At each side of a gas grill's burner wall, a hinged wing holds the heat round the meat and shields the cook, who sets it by hand. It turns with an upright 8 mm rod. Measured from the heater's floor, the burner openings run from 70 to 820 mm high, and the heater's top is at 858.

The wing should reach at least 120 mm from the rod, and swing from straight ahead to 30 degrees outward without touching a strut 61 mm outboard of the rod. Radiant heat, fat and nightly wiping are the conditions. 600 are needed a year.

Sheet is the obvious form: 1 mm 304 stands the heat, wipes clean and makes a wing of about 0.9 kg that a friction hinge can hold. At 802 mm high it covers the 750 mm of burner openings with some overlap and stays within the heater's height.

A flat wing this tall would be floppy at its free edge. I bend the last 36 mm inward by 15 degrees, which stiffens it and turns heat back to the meat. The wing then reaches about 135 mm. At 30 degrees its tip is 56 mm outboard, 5 mm short of the strut.

The flat side lies tangent to the rod and runs 2 mm past its centre, which gives the weld a seat. The free corners are rounded to 10 mm and the cut edges brushed, because hands move it. It has no grip, and beside lit burners the bare steel gets hot enough to burn a bare hand. A knob screwed to it would warm through its screw and catch fat, so I can't count on one to spare the glove: the cook sets the wing with a heatproof glove.

Both faces therefore carry the hot-surface sign, ISO 7010 W017, 40 mm high on the flat beside the bend, at mid-height, so that it is seen from the front and from the side. It is laser-marked, because a sticker would scorch or come off in the wiping. The same wing serves both sides of the grill, upside down on one, so it is marked after it has been welded to its rod and pickled, with the sign upright for its side. Of the writer of the grill's instructions I ask this line: "The wings are hot. Set them only with a heatproof glove."

The part in OpenSCAD (millimetres):

```openscad
// Shutter. The rod's axis is the z axis, and z = 0 is the wing's middle, 437 mm above the heater's floor; x runs to the free edge and y inward, to the meat.

$fn = 96;
eps = 0.01;

THIN = 1;
EDGE_BREAK = 0.2;  // brushed onto the open cut edges of sheets too large for the tumbler
ROD_D = 8;
SHUTTER_W = 100;
SHUTTER_H = 802;
SHUTTER_TIP = [36, 15];

tip = SHUTTER_TIP[0];
angle = SHUTTER_TIP[1];
tip_r = 10;
bend_r = THIN;  // inside the bend
outer_r = bend_r + THIN;
setback = outer_r * tan(angle / 2);  // from the bend's corner to its tangent lines

// A flat from the bend at x = 0 to its free edge, whose corners are rounded by r
module leaf_outline(length, r) {
    hull() {
        translate([-1, -SHUTTER_H / 2]) square([length + 1 - r, SHUTTER_H]);
        if (r > 0)
            for (side = [-1, 1])
                translate([length - r, side * (SHUTTER_H / 2 - r)]) circle(r);
    }
}

// The flat's sheet, from y = 0 to THIN, with both sides of its cuts chamfered
module leaf(length, r = 0) {
    hull()
        for (inset = [0, EDGE_BREAK])
            translate([0, THIN - EDGE_BREAK + inset, 0])
                rotate([90, 0, 0])
                    linear_extrude(THIN - 2 * (EDGE_BREAK - inset))
                        intersection() {
                            offset(delta = -inset) leaf_outline(length, r);
                            translate([-eps, -SHUTTER_H])
                                square([length + 1, 2 * SHUTTER_H]);
                        }
}

// The bend about the z axis, with its ends chamfered
module bend() {
    rotate([0, 0, -90])
        rotate_extrude(angle = angle)
            hull() {
                translate([bend_r, -SHUTTER_H / 2 + EDGE_BREAK])
                    square([THIN, SHUTTER_H - 2 * EDGE_BREAK]);
                translate([bend_r + EDGE_BREAK, -SHUTTER_H / 2])
                    square([THIN - 2 * EDGE_BREAK, SHUTTER_H]);
            }
}

// Once welded to its rod and pickled, it is laser-marked on both faces with the hot-surface sign, upright for its side
translate([SHUTTER_W - setback, ROD_D / 2 + outer_r, 0])
    union() {
        translate([0, -outer_r, 0])
            mirror([1, 0, 0])
                leaf(SHUTTER_W - setback + 2);
        bend();
        rotate([0, 0, angle])
            translate([0, -outer_r, 0])
                leaf(tip - setback, tip_r);
    }
```
